- Pivot pin in the frame bracket of a door closer; the forearm's eye swings on it.
- The bracket is folded from 2 mm steel, with two cheeks 16.6 mm apart inside.
- Cheek holes, in line: 8.2 mm in one and 6.2 mm in the other.
- Between the cheeks runs a greased steel eye, 16 mm wide and 8.3 mm inside. It must stay free to turn.
- The pin goes in from the side of the larger hole and stays for life; nobody needs to take it out.
- Force from the eye: 800 N, square to the pin, either way.
- Entrance doors, −15 to 40 °C, 500,000 swings.
- One for each closer, so 100,000 a year.

A pin that never comes out can be a shoulder rivet. It is cold headed in C10C, soft enough to peen, and zinc plated.

The shoulder is 8 mm thick and ends level with the inside of the far cheek. There a 6 mm tail goes through the smaller hole and is peened to a head 9 mm wide and 1.5 mm high. The shoulder's step bears on the cheek while the tail is peened, so the cheeks can't be drawn together and pinch the eye.

The other end has a 12 mm head, 1.8 mm thick, that covers the 8.2 mm hole.

The eye spreads its load over 16 mm, so the bending moment at mid-pin is 400 × (9.3 − 4) = 2,120 N·mm. On 8 mm that gives 2,120 / 50.3 = 42 MPa. The tail takes half the load in shear: 400 / 28 = 14 MPa.

The part in FreeCAD (millimetres):

```python
"""Shoe pin."""

import FreeCAD as App
import Part
from FreeCAD import Vector

SHOE_T = 2
SHOE_GAP = 16.6
SHOE_PIN_HEAD_D, SHOE_PIN_HEAD = 12, 1.8
SHOE_PIN_D = 8
SHOE_TAIL_D = 6
PEEN_D = 9
PEEN_H = 1.5


def turned(*outline):
    """A solid of revolution about Z from (diameter, z) corners."""
    points = [Vector(d / 2, 0, z) for d, z in outline]
    profile = Part.Face(Part.makePolygon(points + [points[0]]))
    return profile.revolve(Vector(0, 0, 0), Vector(0, 0, 1), 360)


def shoe_pin_outline():
    """Head and shoulder of the shoe pin, down to its tail."""
    cheek = SHOE_GAP / 2 + SHOE_T
    return [
        (0, cheek + SHOE_PIN_HEAD),
        (SHOE_PIN_HEAD_D - 1.2, cheek + SHOE_PIN_HEAD),
        (SHOE_PIN_HEAD_D, cheek + SHOE_PIN_HEAD - 0.6),
        (SHOE_PIN_HEAD_D, cheek),
        (SHOE_PIN_D, cheek),
        (SHOE_PIN_D, -SHOE_GAP / 2),
        (SHOE_TAIL_D, -SHOE_GAP / 2),
        (SHOE_TAIL_D, -cheek),
    ]


cheek = SHOE_GAP / 2 + SHOE_T

result = turned(*shoe_pin_outline(), (PEEN_D, -cheek), (PEEN_D, -cheek - PEEN_H), (0, -cheek - PEEN_H))
Part.show(result)
```
